A gearbox drives a robot's lift through this pinion. The mating gear has module 3, 38 teeth and a pressure angle of 20 degrees, and its axis lies 87 mm from the gearbox's. The gearbox shaft is 25 mm in diameter, with a seat for a parallel key 8 × 7 × 40 that starts 2.5 mm from the shaft's collar. Measured along the shaft from its collar, the gear's teeth run from 15 to 43 mm. The first 10 mm from the collar lie inside the gearbox mount, in a bore of 68 mm. The shaft ends 44.5 mm from the collar, and an M8 screw in its end holds the pinion with a washer 36 mm in diameter and 3 mm thick. The drive is limited to 200 N m at up to 25 rpm, and reverses at every lift. The mesh is greased. The need is 400 a year.

The centre distance fixes the count: 2 × 87 / 3 − 38 = 20 teeth, which hobs without undercut. The width is mine to choose. I make it 45 mm, from the collar to just past the gear's far face, so that the pinion needs no separate spacer. It stands 0.5 mm past the shaft's end, so the washer clamps it against the collar. Its tips, on a circle of 66 mm, clear the mount's bore by 1 mm all round.

The bore gains most from that length. At 200 N m the key carries 16 kN on 32 mm of straight flank, 3 mm high: 167 MPa. A pinion only as wide as the gear's 28 mm would bear on 23.5 mm of that flank, at 227 MPa.

At the teeth the force is 200 / 0.03 = 6.7 kN, and bending over the 28 mm in mesh is about 250 MPa. I use 42CrMo4, turned, hobbed, broached for the key and hardened, with the bore ground last. Above the keyway 10 mm of metal is left to the tooth roots. The teeth are cut 0.1 mm thin for backlash.

The part in build123d (millimetres):

```python
"""Lift pinion."""

import functools
import math
from build123d import *

MODULE = 3
LIFT_PINION_TEETH = 20
BACKLASH = 0.1
LIFT_PINION_W = 45
LIFT_SHAFT_D = 25
SIDES = (1, -1)


def sin(a):
    return math.sin(math.radians(a))


def cos(a):
    return math.cos(math.radians(a))


def tan(a):
    return math.tan(math.radians(a))


def polar(r, a, centre=(0, 0)):
    return centre[0] + r * cos(a), centre[1] + r * sin(a)


@functools.cache
def teeth(count):
    """Involute spur wheel of 20 degrees, with a tooth on +x."""
    pitch = MODULE * count / 2
    base, tip, root, blend = pitch * cos(20), pitch + MODULE, pitch - 1.25 * MODULE, 0.9 if count < 30 else 0.5

    def half(r):
        press = math.acos(min(base / r, 1))
        return math.degrees((math.pi * MODULE / 2 - BACKLASH) / (2 * pitch) + tan(20) - math.radians(20) - math.tan(press) + press)

    start = max(base, root + blend)
    toe = half(root + blend) + math.degrees(blend / root)
    with BuildLine() as tooth:
        for s in SIDES:
            ThreePointArc(*[polar(r, s * half(r)) for r in (start, (start + tip) / 2, tip)])
            if start > root + blend:
                Line(polar(start, s * half(start)), polar(root + blend, s * half(start)))
            Line(polar(root + blend, s * half(root + blend)), polar(root, s * toe))
        ThreePointArc(*[polar(tip, s * half(tip)) for s in (-1, 0, 1)])
        Line(polar(root, toe), polar(root, 360 / count - toe))
    with BuildSketch() as outline:
        make_face([edge.rotate(Axis.Z, k * 360 / count) for k in range(count) for edge in tooth.edges()])
    return outline.sketch


def rectangle(x, y, mode=Mode.ADD):
    with Locations((sum(x) / 2, sum(y) / 2)):
        Rectangle(abs(x[1] - x[0]), abs(y[1] - y[0]), mode=mode)


KEYWAYS = {25: (8, 15.8), 14: (5, 9.3)}  # DIN 6885: width, and its floor from the axis


def keyed_bore(d, sides=(1,)):
    Circle(d / 2, mode=Mode.SUBTRACT)
    for s in sides:
        rectangle((-KEYWAYS[d][0] / 2, KEYWAYS[d][0] / 2), (0, s * KEYWAYS[d][1]), Mode.SUBTRACT)


count = LIFT_PINION_TEETH
bore = LIFT_SHAFT_D
width = LIFT_PINION_W
keys = (1,)

with BuildPart() as part:
    with BuildSketch():
        add(teeth(count))
        keyed_bore(bore, keys)
    extrude(amount=width)

result = part.part
```
